In the base of a tabletop robot, this part joins a servo motor to the strain wave reducer above it and centres both in the column. Datum: the motor's face, z = 0, on the joint's axis.

- Motor below: pilot 50 mm, 3 high; flange 6 thick; four M4 screws on a 70 mm circle, at 45° to the x axis.
- Reducer above, its face at z = 16: pilot 67 mm, 3 long; flange 107 mm, 10 thick; twelve M5 on a 96 mm circle, the first on the x axis.
- Column: ledge at z = 6 with an 84 mm H7 bore and twelve M5 threads on the same 96 mm circle; above it the bore is 108 mm.
- The reducer's grease must not leak at either face.
- Peak output torque 98 N m. Indoors, 10 to 35 °C.
- 300 a year.

Three centring fits on one axis make this a turned part, from a sawn disc of 6061. An 83.92 mm spigot enters the column's bore, and a 107 mm flange, 10 thick, rests on the ledge. The reducer's long M5 screws pass through 5.5 mm holes in that flange into the column, so one ring of screws holds both parts. At 98 N m each screw sees 98 / 0.048 / 12 = 170 N across it.

The middle is bored 50 mm for the motor's pilot and opened to 67 mm for the last 3.5 mm, which leaves the reducer's pilot 0.5 mm of room at its end.

Each face has a groove 1.2 deep for a 1.5 mm O-ring, squeezed by 20%. The grooves lie outside the pilots, which keep their full length, and inside the screws. The M4 threads are blind, 7.5 deep, so that no grease gets out along them.

CAD program (FreeCAD, mm):

```python
"""Shoulder adapter."""

import math
import FreeCAD as App
import Part
from FreeCAD import Vector

PITCH = {3: 0.5, 4: 0.7, 5: 0.8, 6: 1.0, 8: 1.25, 20: 1.0, 25: 1.5, 28: 1.5}
TAP_DRILL = {3: 2.5, 4: 3.3, 5: 4.2, 6: 5.0, 8: 6.8, 25: 23.5}
CLEAR = {3: 3.4, 4: 4.5, 5: 5.5, 6: 6.6, 8: 9}
LEAD, PILOT_LEAD = 0.5, 0.3  # lead-in chamfer, and that of a short pilot
WIDE_SLIP = 0.08
COLUMN_H = 168
LEDGE_Z = 133
LEDGE_D = 84
FLANGE_T = 9
ARM_GAP = 1
SHOULDER_SEAT = 11
FRAME_60 = dict(side=60, corner=80, pilot=50, pilot_h=3, pcd=70, shaft=14, shaft_l=30, core=30, encoder=24)
SIZE_25 = dict(d=107, flange=10, length=46, body=86, output=73, pilot=67, pilot_h=3, cup=62, cup_l=30, pcd=96, screw=5, out_pcd=42, out_n=8, out_screw=8, out_depth=12, dowel_r=30, ring=74)
GEAR_SCREWS = 12
ADAPTER_T = 16
GROOVE_DEPTH = 1.2
GROOVE_W = 2.1
MOTOR_RING = 54


def polar(radius, angle):
    return radius * math.cos(math.radians(angle)), radius * math.sin(math.radians(angle))


def circle_of(d, count, first=0):
    return [polar(d / 2, first + 360 * k / count) for k in range(count)]


def slope(angle):
    return math.tan(math.radians(angle))


J1_GEAR_Z = COLUMN_H + FLANGE_T + ARM_GAP + SHOULDER_SEAT - SIZE_25["length"]


def turned(profile):
    """Revolves (radius, z) points about z."""
    points = [Vector(r, 0, z) for r, z in profile]
    section = Part.Face(Part.makePolygon(points + points[:1]))
    return section.revolve(Vector(0, 0, 0), Vector(0, 0, 1), 360)


def drilled(points, d, depth):
    return [Part.makeCylinder(d / 2, depth, Vector(x, y, ADAPTER_T - depth)) for x, y in points]


def run_out(size):
    """How much deeper than its thread a blind hole is drilled."""
    return min(3 * PITCH[size], 4)


def tapped(points, size, depth):
    core, floor = TAP_DRILL[size] / 2, depth + run_out(size)
    tool = turned([(0, 0), (size / 2, 0), (size / 2, depth), (core, depth), (core, floor), (0, floor + core * slope(20))])
    return [tool.translated(Vector(x, y, 0)) for x, y in points]


def motor_screws(frame):
    return circle_of(frame["pcd"], 4 if frame is FRAME_60 else 2, 45)


def gear_screws(unit):
    return circle_of(unit["pcd"], GEAR_SCREWS)


def adapter_bore(unit):
    """From the motor's face (z = 0) to the reducer's; each pilot bears on its whole length."""
    motor, gear, floor = FRAME_60["pilot"] / 2, unit["pilot"] / 2, ADAPTER_T - unit["pilot_h"] - LEAD
    return [(motor + PILOT_LEAD, 0), (motor, PILOT_LEAD), (motor, floor), (gear, floor), (gear, ADAPTER_T - PILOT_LEAD), (gear + PILOT_LEAD, ADAPTER_T)]


def seal_grooves(unit):
    """An O-ring's groove in each face, clear of the pilots."""
    return [
        turned([(bore / 2, z), (bore / 2 + GROOVE_W, z), (bore / 2 + GROOVE_W, z + GROOVE_DEPTH), (bore / 2, z + GROOVE_DEPTH)])
        for bore, z in ((MOTOR_RING, 0), (unit["ring"], ADAPTER_T - GROOVE_DEPTH))
    ]


def shoulder_adapter_rim():
    r, spigot, step = SIZE_25["d"] / 2, (LEDGE_D - WIDE_SLIP) / 2, LEDGE_Z - J1_GEAR_Z + ADAPTER_T
    return [(spigot - LEAD, 0), (spigot, LEAD), (spigot, step), (r - 1, step), (r, step + 1), (r, ADAPTER_T - LEAD), (r - LEAD, ADAPTER_T)]


adapter = turned(shoulder_adapter_rim() + adapter_bore(SIZE_25)[::-1])
adapter = adapter.cut(seal_grooves(SIZE_25))
adapter = adapter.cut(drilled(gear_screws(SIZE_25), CLEAR[5], ADAPTER_T))
adapter = adapter.cut(tapped(motor_screws(FRAME_60), 4, 7.5))

result = adapter
Part.show(result)
```
